Pairs of these posts hang a suction head 140 mm below the beam of a fast handling arm. Each stands between the flat underside of the beam's web and the flat top of the head's plate, which have holes for M5 screws on the post's axis, and the beam is a channel that leaves 50 mm between its flanges. Head and product weigh up to 5 kg, centred 50 mm below the posts, and are accelerated sideways at 18 m/s², square to the line of the two posts that share them; 48 are needed a year, for a dry hall.

Sideways acceleration is the load that counts: 5 x 18 / 2 = 45 N on each post. The two posts stand in a line across the motion, so nothing else keeps the head from tilting, and each bends as a cantilever with 45 x 0.19 = 8.6 N m at its upper end.

A plain 16 mm round bar of 6061 sees 21 MPa from this. The end face matters more than the shaft, because the joint must not rock open. Round a 5.5 mm screw hole the face has 177 mm², and the moment pulls at its rim with 22 MPa. Roughly 4 kN from a tightened stainless M5 screw presses it with 23 MPa, which leaves almost nothing in hand. So the upper screw must be of class 8.8 and tightened to 5 N m, for about 5 kN or 28 MPa. A thinner bar would open sooner.

The bar is sawn to 140 mm with square ends, and each end has an M5 thread 18 mm deep. Both ends are the same, so it can't be fitted the wrong way round. Aluminium keeps the moving mass to about 75 g, and anodising protects it.

The model, in OpenSCAD:

```openscad
// Tool rod.

$fn = 96;

ROD_L = 140;
ROD_D = 16;

HOLE_D = 5;
HOLE_DEPTH = 18;

eps = 0.01;

difference() {
    cylinder(d = ROD_D, h = ROD_L);

    // Tapped holes have the thread's major diameter.
    translate([0, 0, ROD_L - HOLE_DEPTH])
        cylinder(d = HOLE_D, h = HOLE_DEPTH + eps);
    translate([0, 0, -eps])
        cylinder(d = HOLE_D, h = HOLE_DEPTH + eps);
}
```
